Two scissor arms of a lift table must stay parallel and swing as one. Design the member that joins them at their centre pivot. We need 400 a year.

Take the pivot's axis as datum. The arms' inner faces are 368 mm apart, and the part is welded to both. On each side a boss of 49.8 mm diameter stands 5 mm proud of the arm's inner face, on the axis, and a 30 mm pin ends 1 mm past the boss's inner end. Both must stay free of the part.

With the table closed, two cylinders of 70 mm diameter pass above, their axes 82 mm from the datum. They are further off at every other height.

If the pallet is 100 kg heavier on one side, the arms try to twist against each other with about 270 Nm. It works indoors.

Twist is the load, so a closed round section suits best, and a tube also lets the bosses and pins end inside it. I take 60 x 4 mm tube in S235, sawn square to 368 mm, welded all round at both ends and powder coated with the frame.

The 52 mm bore clears the 49.8 mm bosses by 1.1 mm all round. Outside, the closed cylinders leave 82 - 35 = 47 mm from the axis; the tube's 30 mm radius keeps 17 mm clear.

At 270 Nm the shear stress is 270,000 x 30 / 554,000 = 15 MPa. The tube twists by 0.002 rad, which is 1.2 mm at an arm's end 550 mm away. Strength would allow a thinner wall, but the 4 mm wall keeps the arms level with each other.

The model, in FreeCAD:

```python
"""Centre tube."""

import FreeCAD as App
import Part
from FreeCAD import Vector

ARM_W = 40
INNER_Y = 204
INNER_GAP = 2 * INNER_Y - ARM_W
CENTRE_TUBE = (60, 4, INNER_GAP)


def tube(d, wall, length):
    base = Vector(0, 0, -length / 2)
    outer = Part.makeCylinder(d / 2, length, base)
    inner = Part.makeCylinder(d / 2 - wall, length, base)
    return outer.cut(inner)


result = tube(*CENTRE_TUBE)
Part.show(result)
```
